- The outer tube of a sprung lower leg. It holds the guide in which the foot's plunger slides.
- Datum: the tube's upper end, which seats on a 30 mm shoulder.
- Above: a male M25 x 1 thread reaches 8 mm in.
- Guide bush: soft plastic, 23.9 mm outside before pressing in, 21 mm bore, from 28 to 97 mm. It must not be pushed out downward.
- Plunger: its 23 mm head moves between 10 and 28 mm.
- Anti-rotation: an M3 dog screw enters from the side at 79 mm, 4 mm long, and its point runs in the plunger.
- Foot: a 23.5 mm collar strikes the lower end, at 99 mm, when the 15 mm stroke is used up.
- Bending: 7.2 N m at the top.
- Sand and splashes. 12 wanted a year.

The shape is a thin tube with a few inner diameters, so it is turned and bored from 6061-T6 bar, 27 mm outside, then anodised.

The wall is thinnest at the top thread: 25 mm inside, 1 mm left. Bending there is 7,200 N mm / 512 mm³ = 14 MPa, far below the alloy's yield, so nothing is gained by a thicker tube.

The thread runs 2 mm past the mating one so that the shoulder seats first. Then the bore is 24 mm, which clears the 23 mm head over its stroke. The bush has a 23.8 mm seat, a light press for soft plastic.

At the bottom a lip 2 mm thick narrows the bore to 21.6 mm. It holds the bush in, lets the 21 mm plunger through, and gives the foot's collar a face to strike. The M3 thread for the dog screw goes through a 1.6 mm wall, three turns, enough for a screw that only stops rotation.

CAD program (OpenSCAD, mm):

```openscad
// Shank tube. Its upper end, the brief's datum, lies on z = 19; z runs down toward the foot.

$fn = 96;
eps = 0.01;

FINE = 1;
LEAD = 0.3;  // lead-in chamfer
DOG_SCREW = [3, 4];
SOCKET_L = 19;
SOCKET_THREAD = 25;
SOCKET_SPIGOT = 8;
SHANK_D = 27;
SHANK_END = 118;
SHANK_BORE = 24;
SHANK_LIP = [21.6, 2];
BUSH_SEAT = 23.8;
BUSH_L = 69;
BUSH_TOP = SHANK_END - SHANK_LIP[1] - BUSH_L;
KEY_S = 98;

lip = SHANK_END - SHANK_LIP[1];
thread_end = SOCKET_L + SOCKET_SPIGOT + 2 * FINE;

// A round piece about z, from [diameter, z] corners.
module turned(points) {
    rotate_extrude()
        polygon([for (p = points) [p[0] / 2, p[1]]]);
}

difference() {
    turned([
        [SOCKET_THREAD, SOCKET_L],
        [SHANK_D, SOCKET_L],
        [SHANK_D, SHANK_END - LEAD],
        [SHANK_D - 2 * LEAD, SHANK_END],
        [SHANK_LIP[0], SHANK_END],
        [SHANK_LIP[0], lip],
        [BUSH_SEAT, lip],
        [BUSH_SEAT, BUSH_TOP],
        [SHANK_BORE, BUSH_TOP - 1],
        [SHANK_BORE, thread_end],
        [SOCKET_THREAD, thread_end]
    ]);

    translate([0, SHANK_D / 2 - DOG_SCREW[1], KEY_S])
        rotate([-90, 0, 0])
            cylinder(d = DOG_SCREW[0], h = DOG_SCREW[1] + eps);
}
```
